Needed: the work table of a dispensing robot, 400 a year. Fixtures and work of up to 10 kg are screwed to it, and it travels front to back at up to 800 mm/s.

Datum: middle of the table, x across, y along the travel.

- Fixtures need M4 threads at 40 mm pitch, five across and four along.
- Below is a saddle with two flat strips, x 67.5 to 77 on each side, y ±45. They have M4 threads 11 mm deep at x ±72, y ±35, and 4 mm dowels standing 4 mm high at x ±72, y 0.
- Between the strips lies a fixed cover, 2 mm below their top, with screw heads 0.8 mm high. Nothing may hang down into that gap.

With 10 kg in the middle the table may sink by 0.01 mm at most. Adhesive and solvent will get on it.

Sag sets the thickness. With 98 N midway between screw rows 144 mm apart, a plate of 11 mm sinks 98 x 144³ / (48 x 69,000 x 14,900) = 0.006 mm, counted across a row of threads. One of 8 mm would sink 0.015 mm and miss the limit.

The twenty threads span 160 x 120 mm. With 15 mm of edge all round, the table becomes 190 x 150 mm, with 4 mm corners. It is milled from 6061 plate and anodised against adhesive and wiping.

- **Saddle screws:** four counterbores, 8 mm wide and 4.5 deep, sink the M4 heads below the top.
- **Dowels:** one reamed 4 mm hole and one slot, 0.02 mm wider and 2 mm longer than the dowel, so scatter in their distance doesn't bind.
- **Threads:** they go right through. A fixture screw may reach 11 mm into the table and no further: past the underside it hangs into the gap, and at 2 mm it meets the cover. The manual must give this limit.

The part in CadQuery (millimetres):

```python
"""Table."""

import math
import cadquery as cq

TABLE_W = 190
TABLE_L = 150
TABLE_T = 11
TABLE_R = 4
TABLE_GRID, TABLE_SCREWS = (5, 4, 40), (144, 70)
THREAD, CLEAR = 4, 4.5
SINK_D, SINK_DEPTH = 8, 4.5
DOWEL_D, DOWEL_DEPTH = 4, 6
LEAD_IN, DRILL_POINT = 0.3, 140
SLOT_PLAY, SLOT_RUN = 0.02, 2  # a dowel's slot is so much wider than the dowel, and so much longer than wide


def point_length(d):
    return d / 2 / math.tan(math.radians(DRILL_POINT / 2))


def reamed(d, depth, at):
    """Cutter for a reamed blind hole that goes up from the given point, with its lead-in and the pilot drill's point."""
    r, core, full = d / 2, d - 0.15, depth + 1
    return (
        cq.Workplane("XZ", origin=at)
        .polyline([
            (0, 0),
            (r + LEAD_IN, 0),
            (r, LEAD_IN),
            (r, full),
            (core / 2, full),
            (0, full + point_length(core)),
        ])
        .close()
        .revolve(360, (0, 0, 0), (0, 1, 0))
    )


table = (
    cq.Workplane("XY")
    .box(TABLE_W, TABLE_L, TABLE_T, centered=(True, True, False))
    .edges("|Z")
    .fillet(TABLE_R)
)

# grid
table = (
    table.faces(">Z")
    .workplane(origin=(0, 0, TABLE_T))
    .rarray(TABLE_GRID[2], TABLE_GRID[2], *TABLE_GRID[:2])
    .hole(THREAD)
)

# saddle
table = (
    table.faces(">Z")
    .workplane(origin=(0, 0, TABLE_T))
    .rect(*TABLE_SCREWS, forConstruction=True)
    .vertices()
    .cboreHole(CLEAR, SINK_D, SINK_DEPTH)
)

# What goes over a pair of dowels: a reamed hole, and a slot in line with it that takes up the scatter of their distance.
dowel_x = TABLE_SCREWS[0] / 2
slot_w = DOWEL_D + SLOT_PLAY
slot = (
    cq.Workplane("XY", origin=(dowel_x, 0, 0))
    .slot2D(SLOT_RUN + slot_w, slot_w)
    .extrude(DOWEL_DEPTH)
)
table = table.cut(reamed(DOWEL_D, DOWEL_DEPTH, (-dowel_x, 0, 0))).cut(slot)
table = (
    table.faces("<Z")
    .edges(cq.selectors.BoxSelector((dowel_x - 4, -3, -1), (dowel_x + 4, 3, 1)))
    .chamfer(LEAD_IN)
)

result = table
```
